- Floor of a small walking robot's trunk. It joins both leg-turning motors to the bearings that carry the legs.
- Datum: midway between the hip axes; x left, y back. Hip axes at x = ±32.5, y = 0.
- Motors stand on top, outputs down. Each has a 22 mm horn and M2 threads at ±12.5 from its axis, y = 14 and 33.5.
- Under each motor lies a bearing: outer ring 31.6 to 34.92 mm, turning inner ring up to 28.7 mm. A turning 28 mm hub flange reaches from the plate's underside to 1 mm above it.
- Each bearing housing takes four M2 screws from below, at ±6.5, y = −20 and ±12.5, y = 20 from its axis. It has 0.3 mm play each way round them, and is tightened once the motor's horn has centred it.
- Side plates, 2 mm thick: inner faces at x = ±48.5, lower edges level with the bearings' top faces. Raised thighs come close to the front corners and middle; nothing ahead of y = −26.
- Load at one hip: 23 N and 1 N m sideways tilt, plus falls. Indoor use.
- 20 a year.

One flat plate carries motors and bearings. I cut all its holes in one laser pass from 2 mm 5052 sheet, then countersink and tap; it needs no bend. The holes alone don't bring a bearing into line with its motor: the horn centres it before the housing screws are tightened.

Each hip opening is 29 mm. That clears the 28.7 mm inner ring and the 28 mm flange, yet leaves the outer ring a seat. Beside the opening only 1.5 mm of plate remains at the outer edge; there the side plate's lower edge continues the seat.

The motor screws are countersunk from below, so nothing stands out under the plate. The housing screws go into threads in the plate itself, five turns of M2. A 1 N m tilt puts about 31 N on the outermost of them (1,000 × 12.5 / 397).

The plate is 97 mm wide, to meet both side plates. Its front corners are cut off and its middle stops at y = −14, for the raised thighs. A 16 × 30 mm window sits between the hips.

CAD program (OpenSCAD, mm):

```openscad
// Pelvis plate.

$fn = 96;
eps = 0.01;

HIP_X = 32.5;
SHEET = 2;
M2 = 2;
M2_CLEAR = 2.2;
M2_SUNK_HEAD = 4.5;  // ISO 10642
HORN_FACE = 21;  // from the servo's middle
LAND = 16;
MID_ROW = 14;
LEG_HALF = 16;
LEG_HOLE_X = 12.5;
LEG_TAIL_ROW = 33.5;
HIP_YOKE_H = 28;
YAW_SCREWS = [for (k = [-1, 1], p = [[6.5, -20], [12.5, 20]]) [k * p.x, p.y]];
YAW_PASS = 29;
HORN_LIFT = 3.5;  // of the horn's face over the hip yoke, the bracket on top of the leg
TRUNK_HALF = HIP_X + LEG_HALF;  // inner faces of the side plates
YAW_Z = HIP_YOKE_H + HORN_LIFT + HORN_FACE;
PELVIS_Z = YAW_Z - LAND - SHEET;
// [x, y, corner radius]
PELVIS = [[18.5, -14, 3], [22.5, -24, 3], [42.5, -24, 3], [TRUNK_HALF, -10, 5], [TRUNK_HALF, 37.5, 2]];  // cut back in front, for the raised thighs
PELVIS_WINDOW = [[8, -6, 4], [8, 24, 4]];
PELVIS_HOLES = [for (k = [-1, 1], x = [-LEG_HOLE_X, LEG_HOLE_X], y = [MID_ROW, LEG_TAIL_ROW]) [k * HIP_X + x, y]];

function both_halves(half) = [
    each half,
    for (i = [len(half) - 1 : -1 : 0]) [-half[i][0], half[i][1], half[i][2]]
];

function xy(c) = [c[0], c[1]];
function unit(v) = v / norm(v);

// Points of the arc that rounds corner p, between its neighbours a and b
function corner_arc(a, p, b, r) =
    let (
        u = unit(a - p),
        v = unit(b - p),
        half_angle = acos(u * v) / 2,
        centre = p + unit(u + v) * r / sin(half_angle),
        from = p + u * r / tan(half_angle) - centre,
        start = atan2(from.y, from.x),
        turn = sign(u.y * v.x - u.x * v.y) * (180 - 2 * half_angle),
        steps = ceil($fn * abs(turn) / 360)
    )
    [for (i = [0 : steps]) centre + r * [cos(start + turn * i / steps), sin(start + turn * i / steps)]];

module outline(corners) {
    n = len(corners);
    polygon([
        for (i = [0 : n - 1])
            each corner_arc(xy(corners[(i + n - 1) % n]), xy(corners[i]), xy(corners[(i + 1) % n]), corners[i][2])
    ]);
}

module circles(centres, d) {
    for (c = centres)
        translate(c) circle(d = d);
}

// The room for a countersunk screw that comes from below.
module sunk_hole(depth) {
    rim = M2_SUNK_HEAD / 2;
    r = M2_CLEAR / 2;
    rotate_extrude()
        polygon([
            [0, -eps], [rim, -eps], [rim, 0],
            [r, rim - r], [r, depth + eps], [0, depth + eps]
        ]);
}

translate([0, 0, PELVIS_Z])
difference() {
    linear_extrude(SHEET)
        difference() {
            outline(both_halves(PELVIS));
            outline(both_halves(PELVIS_WINDOW));
            circles([[-HIP_X, 0], [HIP_X, 0]], YAW_PASS);
            circles([for (k = [-1, 1], p = YAW_SCREWS) [k * HIP_X + p.x, p.y]], M2);
        }
    for (c = PELVIS_HOLES)
        translate(c) sunk_hole(SHEET);
}
```
